Design the body of a small servo motor for a robot's joints. It joins a bought stator, the front bearing and the rear shield.

Datum: the front mounting face; depths run rearward.
- Front: a plate with a 24.2 mm hole centres the motor and takes M3 screws at four corners, on a 47 circle.
- Front bearing: 10 x 19 x 5, bonded in at depth 0 to 5.
- Stator: 38 across, bonded in at depth 7 to 31. Its bore is 22 and the rotor 21 across.
- Its socket, 10 wide and 6.6 high, looks out of one side, centred at depth 27.7.
- Rear shield: seats at depth 34, with a 38 spigot 2 long, held by M3 screws at two opposite corners of the same circle.
- The motor enters through a 45 x 47 window.
- Load: 0.9 N m at peak, and 60 N of belt pull 7.8 ahead of the datum.
- 4,500 a year.

Only 0.5 mm of air lies between rotor and stator, so bearing and stator must share one centre. Both seats are bored from the rear in one set-up: 38.04 for the stator and 19.02 for the bearing, each with a little room for the bond. The bearing stops against a shoulder round a 16 mm hole.

The outside is a 42 mm square with its corners cut by 4, which passes the window and leaves metal for the M3 threads beside the stator. The sides are thin, about 1.7 mm at the least. The bonded stator backs them, and the loads are small.

A356 from a gravity die suits 4,500 a year and carries heat out of the winding. The walls have only 0.6° of draft, since more would eat into them. A pilot, 2 high, centres the front plate. A notch at the rear, 10.4 wide and 10 deep, lets the stator slide in with its socket already on.

The model, in CadQuery:

```python
"""Small motor housing."""

import math
import cadquery as cq


def polar(r, angle, about=(0, 0)):
    return about[0] + r * math.cos(math.radians(angle)), about[1] + r * math.sin(math.radians(angle))


def circle_of(count, d, start=0):
    return [polar(d / 2, start + 360 * k / count) for k in range(count)]


def mirrored(spots):
    """The spots as they lie in a plane that faces the other way."""
    return [(-u, v) for u, v in spots]


STOCK = 1.5
FIT = 0.04
LEAD = 0.5
SLIP = 0.02  # a ring that slides or is bonded, and a gear's or motor's pilot
PITCH = {2.5: 0.45, 3: 0.5, 4: 0.7, 5: 0.8, 6: 1, 8: 1.25}

# The 6800 bearing
bearing_d = 19
bearing_width = 5

# The motor's mounting face is z = 0, its shaft points to +z and its sockets to +y.
square = 42
corner = 4
circle = 47
screw = 3
count = 2
pilot = 24
stator = 38
stack = 24
nose = 2
length = bearing_width + stack + 5
brake_pilot = bearing_d - 3
front_holes = circle_of(4, circle, 45)
rear_holes = circle_of(count, circle, 45)

SOCKET_W = 10
NOTCH = 10


def level(z, way=1):
    """The workplane at z that faces up or down."""
    return cq.Workplane(cq.Plane((0, 0, z), (way, 0, 0), (0, 0, way)))


def octagon(square, corner):
    half, flat = square / 2, square / 2 - corner
    return [(half, -flat), (half, flat), (flat, half), (-flat, half), (-half, flat), (-half, -flat), (-flat, -half), (flat, -half)]


def turned(profile):
    """The solid of a (radius, height) profile about the z axis."""
    return cq.Workplane("XZ").polyline(profile).close().revolve(360, (0, 0), (0, 1))


def tapped(plane, at, d, depth, chip_room=2.5):
    """Tapped holes at spots of a plane that faces the tool.

    chip_room: the pitches by which the drill goes deeper."""
    r, core = d / 2, (d - PITCH[d]) / 2
    bottom = depth + chip_room * PITCH[d]
    tip = bottom + core * math.tan(math.radians(20))
    tool = turned([(0, 0.5), (r, 0.5), (r, -depth), (core, -depth), (core, -bottom), (0, -tip)]).val()
    return plane.pushPoints(at).eachpoint(lambda spot: tool.moved(spot), True)


half = square / 2

# Drafted body, with its rear faced to length
housing = (
    level(-length - STOCK)
    .polyline(octagon(square, corner))
    .close()
    .extrude(length + STOCK, taper=0.6)
    .cut(level(-length, -1).rect(square + 2, square + 2).extrude(STOCK + 1))
)

# Pilot
housing = housing.union(level(0).circle((pilot - SLIP) / 2).extrude(nose))

# Stator bore, bearing seat and brake pilot
stator_r = (stator + FIT) / 2
relief_r = (stator - 4) / 2
seat_r = (bearing_d + SLIP) / 2
nose_r = brake_pilot / 2
housing = housing.cut(
    turned([
        (0, -length),
        (stator_r + LEAD, -length),
        (stator_r, -length + LEAD),
        (stator_r, -bearing_width - 2),
        (relief_r, -bearing_width - 2),
        (relief_r, -bearing_width),
        (seat_r + LEAD, -bearing_width),
        (seat_r, -bearing_width + LEAD),
        (seat_r, 0),
        (nose_r, 0),  # leaves the bearing's shoulder
        (nose_r, nose - LEAD),
        (nose_r + LEAD, nose),
        (0, nose),
    ])
)

# Socket notch
housing = housing.cut(
    level(-length + NOTCH, -1)
    .center(0, half - 1.5)
    .rect(SOCKET_W + 0.4, 15)
    .extrude(NOTCH + 1)
)

# Screw holes
housing = housing.cut(tapped(level(-length, -1), mirrored(rear_holes), screw, 11))
housing = housing.cut(tapped(level(0), front_holes, screw, 2 * screw + 2))

result = housing
```
